Every welding robot needs a plate for its type, serial number and ratings, which are marked on it afterwards. It goes on the top of the connector box at the back of the painted iron base, where a flat strip 43 mm wide runs across the robot; from the robot's centre line it is free for about 130 mm to the right. The plate carries no load, but it gets dust, wiping and some spatter for years, it must not catch a sleeve or a cable, and nobody should have to drill the casting for it. 1,500 a year.

The flat strip sets the width: 40 mm leaves 1.5 mm at each side before the casting's edges begin to round. A length of 86 mm gives room for several lines of text and fits easily in the free 130 mm.

Aluminium 5052 sheet doesn't rust where wiping wears its surface, and it is easily marked. At 0.8 mm the plate lies flat and hardly stands above the paint. It is laser-cut, which needs no tool at 1,500 a year.

The corners are rounded to 3 mm so that they neither catch nor start to peel. There are no holes: the plate is glued, and the casting stays undrilled.

CAD program (build123d, mm):

```python
"""Name plate."""

import math
from collections import namedtuple
from build123d import *

STOCK = 3  # left on cast faces for machining
LEAD_IN = 0.6
DRILL_POINT = 140
PITCH = {3: 0.5, 4: 0.7, 5: 0.8, 6: 1, 8: 1.25, 10: 1.5, 12: 1.75, 16: 2}
WAYS = {"+X": (1, 0, 0), "-X": (-1, 0, 0), "+Y": (0, 1, 0), "-Y": (0, -1, 0), "+Z": (0, 0, 1), "-Z": (0, 0, -1)}


def on(way, x=0, y=0, z=0, turn=0):
    """A frame on a face that looks that way; its z points out of the metal."""
    return Plane((x, y, z), x_dir=WAYS["+Y" if way[1] == "X" else "+X"], z_dir=WAYS[way]).location * Rot(0, 0, turn)


def polar(r, angle, x=0, y=0):
    return x + r * math.cos(math.radians(angle)), y + r * math.sin(math.radians(angle))


def arcs_of(circles):
    """Each circle with the angle at which the band meets it and the angle through which it lies on it."""
    normals = [math.degrees(math.atan2(b[1] - a[1], b[0] - a[0]) - math.acos((a[2] - b[2]) / math.dist(a[:2], b[:2])))
               for a, b in zip(circles, circles[1:] + circles[:1])]
    return [(x, y, r, normals[k - 1], (normals[k] - normals[k - 1]) % (360 if r >= 0 else -360)) for k, (x, y, r) in enumerate(circles)]


def outline(circles):
    arcs = [[polar(r, start + sweep * t, x, y) for t in (0, 0.5, 1)] for x, y, r, start, sweep in arcs_of(circles)]
    with BuildSketch() as sketch:
        with BuildLine():
            for arc, following in zip(arcs, arcs[1:] + arcs[:1]):
                if arc[0] != arc[2]:
                    ThreePointArc(*arc)
                Line(arc[2], following[0])
        make_face()
    return sketch.sketch.face()


def corners(*points):
    """The circles of a polygon with rounded corners (x, y, radius)."""
    if sum(a[0] * b[1] - a[1] * b[0] for a, b in zip(points, points[1:] + points[:1])) < 0:
        points = points[::-1]
    circles = []
    for before, (x, y, *r), after in zip(points[-1:] + points[:-1], points, points[1:] + points[:1]):
        a, b = (Vector(x, y) - Vector(*before[:2])).normalized(), (Vector(*after[:2]) - Vector(x, y)).normalized()
        radius = math.copysign(r[0], a.cross(b).Z) if r else 0
        centre = Vector(x, y) + Vector(-a.Y - b.Y, a.X + b.X) * (radius / (1 + a.dot(b)))
        circles.append((centre.X, centre.Y, radius))
    return circles


def oblong(x0, x1, y0, y1, r=0):
    return [(x0 + r, y0 + r, r), (x1 - r, y0 + r, r), (x1 - r, y1 - r, r), (x0 + r, y1 - r, r)]


def centred(w, h, r=0, x=0, y=0):
    return oblong(x - w / 2, x + w / 2, y - h / 2, y + h / 2, r)


def inset(circles, by):
    return [(x, y, r - by) for x, y, r in circles]


def slab(circles, z0, z1, draft=0, top=0, bottom=0):
    """An outline extruded from z0 to z1, with draft and with edge radii at its top and bottom."""
    with BuildPart() as body:
        if draft:
            loft([Pos(0, 0, z0) * outline(circles), Pos(0, 0, z1) * outline(inset(circles, (z1 - z0) * math.tan(math.radians(draft))))], ruled=True)
        else:
            extrude(Pos(0, 0, z0) * outline(circles), amount=z1 - z0, dir=(0, 0, 1))
        for radius, end in ((top, -1), (bottom, 0)):
            if radius:
                fillet(body.faces().sort_by(Axis.Z)[end].edges(), radius)
    return body.part


def turned(*profile):
    """A half section (radius, z, corner radius) revolved about z."""
    with BuildPart() as body:
        revolve(Plane.XZ * outline(corners(*profile)), axis=Axis.Z)
    return body.part


Facing = namedtuple("Facing", "name at w h stock", defaults=[STOCK])  # at: the middle of the finished face
Pocket = namedtuple("Pocket", "name at circles depth")  # at and places: the mouth
LeadIn = namedtuple("LeadIn", "name places d depth")  # at the mouth of a seat that is reamed, or finished from its far side
Drilled = namedtuple("Drilled", "name places d depth ream", defaults=[False])
Tapped = namedtuple("Tapped", "name places d depth pitch", defaults=[None])


def tap_drill(hole):
    """Pitch, drill size and drilled depth of a tapped hole."""
    pitch = hole.pitch or PITCH[hole.d]
    return pitch, round(hole.d - pitch + 0.01, 1), hole.depth + 2.5 * pitch


def plain_drill(hole):
    """Drill size and drilled depth of a plain or reamed hole."""
    return hole.d - hole.ream * (0.25 if hole.d > 13 else 0.2), hole.depth + hole.ream


def drill_tip(d):
    return d / 2 / math.tan(math.radians(DRILL_POINT / 2))


def machine(features):
    """Cuts the features from the part that is being built."""
    for cut in features:
        if isinstance(cut, Facing):
            tools = [cut.at * slab(centred(cut.w, cut.h), 0, cut.stock + 1)]
        elif isinstance(cut, Pocket):
            tools = [cut.at * slab(cut.circles, -cut.depth, 0.5)]
        else:
            r = cut.d / 2
            if isinstance(cut, Tapped):
                _, core, deep = tap_drill(cut)
                side = [(0, -deep - drill_tip(core)), (core / 2, -deep), (core / 2, -cut.depth), (r, -cut.depth), (r, 0.5)]
            elif isinstance(cut, Drilled):
                core, deep = plain_drill(cut)
                side = [(0, -deep - drill_tip(core)), (core / 2, -deep), *([(core / 2, -cut.depth), (r, -cut.depth)] if cut.ream else []), (r, 0.5)]
            elif isinstance(cut, LeadIn):
                side = [(0, -LEAD_IN - 1), (r - 1, -LEAD_IN - 1), (r + LEAD_IN + 0.5, 0.5)]
            else:
                side = [(0, -cut.depth), (r, -cut.depth), *([(r, -LEAD_IN), (r + LEAD_IN + 0.5, 0.5)] if cut.fit else [(r, 0.5)])]
            tool = turned(*side, (0, 0.5))
            tools = [at * tool for at in cut.places]
        add(tools, mode=Mode.SUBTRACT, clean=False)


BEND_RADIUS = {4: 8, 6: 14}  # inside, for S355, by thickness
Sheet = namedtuple("Sheet", "t circles holes flanges cuts", defaults=[(), ()])


def flange_edge(flange):
    (x0, y0), (x1, y1) = flange.a, flange.b
    return Pos((x0 + x1) / 2, (y0 + y1) / 2) * Rot(0, 0, math.degrees(math.atan2(y0 - y1, x0 - x1)))


def bend_centre(flange, t):
    return t + BEND_RADIUS[t] if flange.up > 0 else -BEND_RADIUS[t]


def flange_frame(flange, t):
    """The flange's underside, as bent."""
    pivot = bend_centre(flange, t)
    return flange_edge(flange) * Pos(0, 0, pivot) * Rot(90 * flange.up, 0, 0) * Pos(0, 0, -pivot)


def flange_outline(flange):
    half = math.dist(flange.a, flange.b) / 2
    return corners((-half, 0), (half, 0), (half, flange.length, 6), (-half, flange.length, 6))


def pierced(circles, holes):
    with BuildSketch() as blank:
        if len(circles) > 1:
            add(outline(circles))
        else:
            Circle(circles[0][2])
        for hole in holes:
            if isinstance(hole, list):
                add(outline(hole), mode=Mode.SUBTRACT)
            else:
                with Locations(hole[:2]):
                    Circle(hole[2] / 2, mode=Mode.SUBTRACT)
    return blank.sketch


NAME_PLATE = Sheet(0.8, centred(40, 86, 3), [])
sheet = NAME_PLATE

t = sheet.t
with BuildPart() as piece:
    extrude(pierced(sheet.circles, sheet.holes), amount=t)
    for flange in sheet.flanges:
        edge, frame = flange_edge(flange), flange_frame(flange, t)
        section = edge * on("+Y", z=t / 2) * outline(centred(math.dist(flange.a, flange.b), t))
        revolve(section, axis=Axis((0, 0, bend_centre(flange, t)), (flange.up, 0, 0)).located(edge), revolution_arc=90)
        extrude(frame * pierced(flange_outline(flange), flange.holes), amount=t)
    machine(sheet.cuts)

result = piece.part
```
